120 a year, two per aircraft. The rib stands fore and aft where a drone's body meets its wing, bonded between two ASA skins that heat to 55 °C in the sun. Datum: x forward, z up from the wing plane.

- Outline: the skins' inside lines, supplied. Free length x −240 to 205.
- Wing sleeves, carbon: 23.2 mm outside at (−95, 5) and 13.2 mm at (−184, 0). The larger is bonded in both ribs, the smaller in the left one only, with the wing tubes inside to line them up. At a 4 g gust the wing levers the larger one against the rib with up to 190 N.
- Cross frames: 3 mm thick at x 192.5; 1.5 mm at x 45, −68 and −153.5. All stand first, slotted from the top down to the wing plane.
- Leads: a bundle 24 wide and 16 high passes at (−45, 0).

The skins set the material: a rib of the same ASA grows with them and doesn't strain the bond. It is flat, so 1.5 mm sheet cut by laser does it without tooling. Under the beam ASA gives off styrene and hydrogen cyanide, so it is cut only in a closed machine with extraction made for such fumes. The larger sleeve presses on its hole with 190 / (23.6 × 1.5) = 5 MPa, which is low.

The sleeve holes are 0.4 mm larger than the sleeves. The tubes set the alignment, and glue fills the gap wherever a sleeve is bonded.

Four slots open downward from the wing plane, so the rib drops over the standing frames and locks them. They are 0.2 mm wider than the sheets they take.

A 32 × 26 mm slot passes the leads. Two more, 50 × 36 and 104 × 38 mm, only save mass. They stop clear of the cross slots, so that each joint keeps a full-height strip on both sides.

The model, in CadQuery:

```python
"""Inner rib."""

import math
import cadquery as cq

TAIL_X = -372
SLICE_IN = 360
SLICE_OUT = 432
HULL = (  # x, half width, height
    (-430, 0, 0), (TAIL_X, 36, 31), (-280, 59, 46), (-180, 77, 64), (0, 96, 94), (130, 113, 108),
    (220, 124, 105), (300, 114, 87), (380, 86, 64), (425, 55, 45), (452, 0, 0))
WING = (  # y, leading edge, trailing edge, height
    (0, 310, -330, 64), (80, 298, -290, 64), (120, 263, -266, 60), (160, 225, -250, 47), (200, 198, -245, 39), (250, 170, -247, 34),
    (SLICE_IN, 112, -257, 30), (SLICE_OUT, 74, -267, 28), (480, 49, -278, 27), (740, -88, -346, 21), (1000, -225, -414, 15))
BLEND = ((-400, 1), (-350, 1), (-270, 1300), (0, 2200), (250, 3600), (460, 3600))  # x, size of the fillet between hull and wing
BELLY = ((-430, 1), (-340, 1), (-150, 1.05), (50, 1.12), (200, 0.98), (330, 0.9), (452, 0.9))  # x, depth of the belly over height of the back
BELLY_SHARE = ((0, 1), (40, 1), (130, 0.4), (230, 0), (1100, 0))  # y, how far the underside follows the belly
TRAILING = 0.6  # half the trailing edge's thickness
DRAW = 150
BODY_SKIN = 0.95
BOND = 0.15  # bond line under the skins
BULKHEAD_PLY = 3
WEB = 1.5
MAIN_JOINER, REAR_JOINER = (-95, 5, 23.2), (-184, 0, 13.2)  # x, z, sleeve
JOINERS = (MAIN_JOINER, REAR_JOINER)
SLEEVE_HOLE = 0.4  # a hole's diameter over its sleeve's: room for glue where the sleeve is bonded
CONNECTOR_X = -45
FRONT_BULKHEAD_X, REAR_BULKHEAD_X, CENTRE_SPAR_X, MIDDLE_SPAR_X, INNER_RIB_Y = 192.5, -153.5, 45, -68, 173.5
WEB_SLOT = WEB + 0.2


def tangents(rows):
    rates = [[(v - u) / (b[0] - a[0]) for u, v in zip(a, b)] for a, b in zip(rows, rows[1:])]
    between = [[2 * p * q / (p + q) if p * q > 0 else 0 for p, q in zip(a, b)] for a, b in zip(rates, rates[1:])]
    return [r[0] for r in rows], [rates[0], *between, rates[-1]]


def faired(rows, x):
    """The row at x, on fair curves that pass through the given rows and never overshoot them."""
    places, slopes = tangents(rows)
    k = min(max(sum(place <= x for place in places) - 1, 0), len(rows) - 2)
    step = places[k + 1] - places[k]
    t = min(max((x - places[k]) / step, 0), 1)
    return [(1 + 2 * t) * (1 - t) ** 2 * a + t * (1 - t) ** 2 * step * p + t * t * (3 - 2 * t) * b + t * t * (t - 1) * step * q
            for a, b, p, q in zip(rows[k], rows[k + 1], slopes[k], slopes[k + 1])][1:]


def steps(first, last, count):
    return [first + (last - first) * k / count for k in range(count + 1)]


def thickness(f):
    """The aerofoil's upper side at the share f of its chord; 1 at its crest."""
    return 3 * math.sqrt(f) * (1 - f) * (1 - 0.4 * f)


def underside(f):
    """The lower side over the upper: flat in front, full behind, which gives a tailless wing its reflex."""
    s = min(f / 0.85, 1)
    return 0.45 + 0.55 * s * s * (3 - 2 * s)


HULL_SQUARED = tuple((x, h * h, h / w if w else 0.85) for x, w, h in HULL)  # squares close both ends round


def crown(x, y):
    """Square of the back's height: an elliptical hull, filleted into the wing. Negative outside the plan."""
    square, ratio = faired(HULL_SQUARED, x)
    hull = square - (ratio * y) ** 2 - 70 * max(x - HULL[-1][0], HULL[0][0] - x, 0)
    lead, trail, top = faired(WING, abs(y))
    f = (lead - x) / (lead - trail)
    wing = top ** 2 * (9 * f if f < 0 else 3 * (1 - f) if f > 1 else thickness(f) ** 2)
    (fillet_size,) = faired(BLEND, x)
    return max(hull, wing) + max(fillet_size - abs(hull - wing), 0) ** 3 / (6 * fillet_size ** 2)


def height(x, y, side=1, depth=0.0):
    """z of the upper (side 1) or lower (side -1) surface, or of the surface that lies depth under it."""
    if depth:
        slope = [(height(x + a, y + b, side) - height(x - a, y - b, side)) / 2 for a, b in ((1, 0), (0, 1))]
        return height(x, y, side) - side * depth * math.hypot(1, *slope)
    lead, trail, _ = faired(WING, abs(y))
    f = min(max((lead - x) / (lead - trail), 0), 1)
    (share,) = faired(BELLY_SHARE, abs(y))
    ratio = 1 if side > 0 else share * faired(BELLY, x)[0] + (1 - share) * underside(f)
    return side * (ratio * math.sqrt(max(crown(x, y), 0)) + TRAILING * f * f)


def web(start, end, y, skin, pitch=8, thick=WEB):
    """Upper and lower points of an upright web along x, inside both skins."""
    def z(x, side):
        return side * min(side * height(x, y + s * thick / 2, side, skin + BOND) for s in (1, -1))
    places = steps(start, end, round((end - start) / pitch))
    return [[(x, z(x, side)) for x in places] for side in (1, -1)]


INNER_RIB_ENDS = (-215, 202)

upper, lower = web(*INNER_RIB_ENDS, INNER_RIB_Y, BODY_SKIN)
parameters = list(range(len(upper)))

# Stands in the XZ plane, its thickness about y = 0.
rib = (
    cq.Workplane("XZ")
    .spline(upper, parameters=parameters)
    .lineTo(*lower[-1])
    .spline(lower[::-1], parameters=parameters)
    .close()
    .extrude(WEB / 2, both=True)
)

holes = cq.Workplane("XZ")
for x, z, sleeve in JOINERS:
    holes = holes.moveTo(x, z).circle((sleeve + SLEEVE_HOLE) / 2)
holes = (
    holes
    .moveTo(CONNECTOR_X, 0).slot2D(32, 26)
    .moveTo(7, 5).slot2D(50, 36)
    .moveTo(112, 7).slot2D(104, 38)
    .extrude(WEB, both=True)
)

# One half of each cross lap, open downward
lap_z = (0.1 - DRAW) / 2
laps = (
    cq.Workplane("XZ")
    .moveTo(FRONT_BULKHEAD_X, lap_z).rect(BULKHEAD_PLY + 0.2, DRAW + 0.1)
    .pushPoints([(x, lap_z) for x in (CENTRE_SPAR_X, MIDDLE_SPAR_X, REAR_BULKHEAD_X)])
    .rect(WEB_SLOT, DRAW + 0.1)
    .extrude(WEB, both=True)
)

result = rib.cut(holes).cut(laps)
```
